On a drive shaft, a belt pulley must stay midway between two ball bearings. One ring on each side fills the gap.

- Shaft under the ring: 19.98 mm
- Pulley end faces at ±14.25 mm from the middle, bearing inner faces at ±21.15 mm
- The bearing's inner ring is 26 mm across; its rubber seal begins just outside that and must not be touched
- Turns with the shaft at 960 rpm; carries only the small side force of the belt against the pulley's flange
- 1,000 a year

The length follows from the gap: 21.15 − 14.25 = 6.9 mm. The free choices are the outside, the fit and the steel.

An outside of 25 mm rests on the bearing's inner ring and ends 0.5 mm a side short of its edge, so the ring cannot rub the seal. The bore is 20.1 mm, which slides over the shaft by hand and still keeps the ring central.

The load is small, so free-cutting steel is enough. It is turned and parted from bar, which gives bore and end faces at low cost. Edges are chamfered 0.3 mm, both ends alike, so it fits either way round. It is blackened against rust.

The model, in CadQuery:

```python
"""Drive spacer."""

import cadquery as cq

BORE_CHAMFER = 0.3  # lead-ins of bores and rings
BLOCK_W = 78
DRIVE_BEARING = (17, 47, 14)
DRIVE_GROOVE_W = 1.85
DRIVE_MARGIN = 2
DRIVE_SPAN = BLOCK_W - 2 * (DRIVE_MARGIN + DRIVE_GROOVE_W + DRIVE_BEARING[2])  # between the bearings
HUB_D = 20
DRIVE_SPACER_D = 25
FACE_W = 26.5
FLANGE_T = 0.6
STAKE_T = 0.4
PULLEY_W = FACE_W + 2 * (FLANGE_T + STAKE_T)


def ring(bore, outside, length, edge=0):
    """A plain ring on z = 0."""
    part = cq.Workplane("XY").circle(outside / 2).circle(bore / 2).extrude(length)
    if edge:
        part = part.edges("%CIRCLE").chamfer(edge)
    return part


DRIVE_SPACER = (HUB_D + 0.1, DRIVE_SPACER_D, (DRIVE_SPAN - PULLEY_W) / 2)

result = ring(*DRIVE_SPACER, BORE_CHAMFER)
```
